- Carries the marking pins of a plate marker along two rails, 350 mm of travel. Datum: mid-stroke, box centreline; x along the rails, mm.
- Rail carriages below, one per rail, at (0, −65) and (0, 85); each has four M5 threads at ±18, ±16.
- Pin block hangs below: M8 threads at (±52, −23) and (±52, 43).
- A valve bank sits directly on that block and stands up past the saddle: x ±68, y −10 to 30.
- Drive-nut bracket on top: M8 threads at (78, −90) and (78, −40). Thrust up to 4.5 kN.
- End buffers, 32 mm across, on the line y −65, 8 mm above the carriages' top: faces at x −360 and 277. They should be met just past each end of travel.
- Air tools and dust; 1,500 a year.

Everything bolts to one level, so the saddle is a flat plate. I take 15 mm of 6061-T6: light, since it starts and stops at every line, and thick enough that its edge meets the buffers squarely, within 1 mm of their centre.

The body is 182 × 211 mm and covers both carriages. A window of 140 × 44 mm lets the valves sit right on the pin block, 2 mm clear all round, so the air paths stay short.

The buffers are not symmetrical about the pins. At the near end the body's edge, at x 100, meets its buffer 2 mm after full travel. On the other side a tongue 34 mm wide reaches out to x −183 for the same 2 mm. A full-width plate would carry useless weight there. The tongue is in line with the buffer, so the full 4.5 kN presses it with only 9 MPa.

It is milled from plate: one outline, one window and plain through holes.

The model, in CadQuery:

```python
"""Saddle. x and y are from the brief's datum; z is from the underside of the marker's box, so the carriages' top is at z 58."""

import cadquery as cq

CLEAR = {5: 5.5, 8: 9}


def grid(us, vs):
    return [(u, v) for u in us for v in vs]


def shifted(spots, to):
    return [(u + to[0], v + to[1]) for u, v in spots]


PLATE_THICK = 20
RAIL_HEIGHT = 30
RUNNER_SPOTS = grid((-18, 18), (-16, 16))
DECK_THICK = 8
SCREW_AT = (-65, 112)
TRAVERSE_RAILS_Y = (-65, 85)
BED_WASHER_WIDTH = 2
BED_UNDER = DECK_THICK + BED_WASHER_WIDTH
BED_TOP = BED_UNDER + PLATE_THICK
BED_SEAT = BED_TOP - 2
BRACKET_FEET = (-25, 25)
SADDLE_UNDER, SADDLE_TOP, NUT_BRACKET_X = BED_SEAT + RAIL_HEIGHT, BED_SEAT + RAIL_HEIGHT + 15, 68
SADDLE_THICK = SADDLE_TOP - SADDLE_UNDER
SADDLE = [(-183, -82, 4), (-82, -82, 10), (-82, -102, 6), (100, -102, 6), (100, 109, 6), (-82, 109, 6), (-82, -48, 10), (-183, -48, 4)]  # its ends meet the buffers
PINS_AT = (0, 10)
PIN_BLOCK_SPOTS = shifted(grid((-52, 52), (-33, 33)), PINS_AT)
PIN_VALVES = (136, 40, 6)  # length, width, corner radius
PIN_VALVES_GAP = 2
SADDLE_HOLES = {  # spots, diameter
    "runners": ([s for y in TRAVERSE_RAILS_Y for s in shifted(RUNNER_SPOTS, (0, y))], CLEAR[5]),
    "block": (PIN_BLOCK_SPOTS, CLEAR[8]),
    "nut bracket": ([(NUT_BRACKET_X + PLATE_THICK / 2, SCREW_AT[0] + y) for y in BRACKET_FEET], CLEAR[8])}


# the plate, with its corners rounded
saddle = (
    cq.Workplane("XY", origin=(0, 0, SADDLE_UNDER))
    .polyline([(u, v) for u, v, r in SADDLE])
    .close()
    .extrude(SADDLE_THICK)
)
for u, v, r in SADDLE:
    corner = cq.selectors.NearestToPointSelector((u, v, SADDLE_UNDER + SADDLE_THICK / 2))
    saddle = saddle.edges("|Z").edges(corner).fillet(r)

# the window round the pin valves
length, width, radius = PIN_VALVES
window = (
    cq.Workplane("XY", origin=(*PINS_AT, SADDLE_UNDER))
    .rect(length + 2 * PIN_VALVES_GAP, width + 2 * PIN_VALVES_GAP)
    .extrude(SADDLE_THICK)
    .edges("|Z")
    .fillet(radius + PIN_VALVES_GAP)
)
saddle = saddle.cut(window)

# the screw holes
for spots, d in SADDLE_HOLES.values():
    saddle = (
        saddle.faces(">Z")
        .workplane(origin=(0, 0, SADDLE_TOP))
        .pushPoints(spots)
        .hole(d)
    )

result = saddle
```
